A microscope's condenser is raised by a pinion shaft, and a wave washer brakes that shaft so the condenser does not sink. Something on the shaft must keep the washer compressed for good; that is this part.

Measured outward from the end face of the shaft's bush:

- The washer, 6.8 x 13 mm, works at a height of 0.9 mm and pushes back with 90 N.
- At 0.9 mm the shaft steps down from a 6.56 mm journal to a 6.32 mm steel seat, 4 mm long.
- A plastic knob follows. Its hub begins at 5.3 mm and must not carry the washer's force.
- The part turns with the shaft and rubs on the washer.
- Indoor use, 5 to 40 °C. 2,000 a year.

With 90 N to hold permanently, I press a plain ring onto the seat. It is turned from brass C360, which runs quietly on the steel washer.

The bore is reamed to 6.3 mm, 0.02 mm under the shaft. For a ring of 13 mm outside that gives a pressure of roughly 140 MPa, and 140 x 79 mm² x 0.12 = 1.3 kN of grip, far above the washer's push. The hoop stress of about 220 MPa calls for half-hard bar.

The ring is pressed until it meets the journal's step. That sets the washer to 0.9 mm without measuring, so the braking force does not depend on the fitter.

Its outside diameter of 13 mm backs the whole washer. The length of 4 mm uses the full seat and leaves 0.4 mm to the knob.

The model, in CadQuery:

```python
"""Lift collar."""

import cadquery as cq

BRAKE_T = 4
BRAKE_BORE = 6.3

result = (
    cq.Workplane("XY")
    .circle(6.5)
    .circle(BRAKE_BORE / 2)
    .extrude(BRAKE_T)
)
```
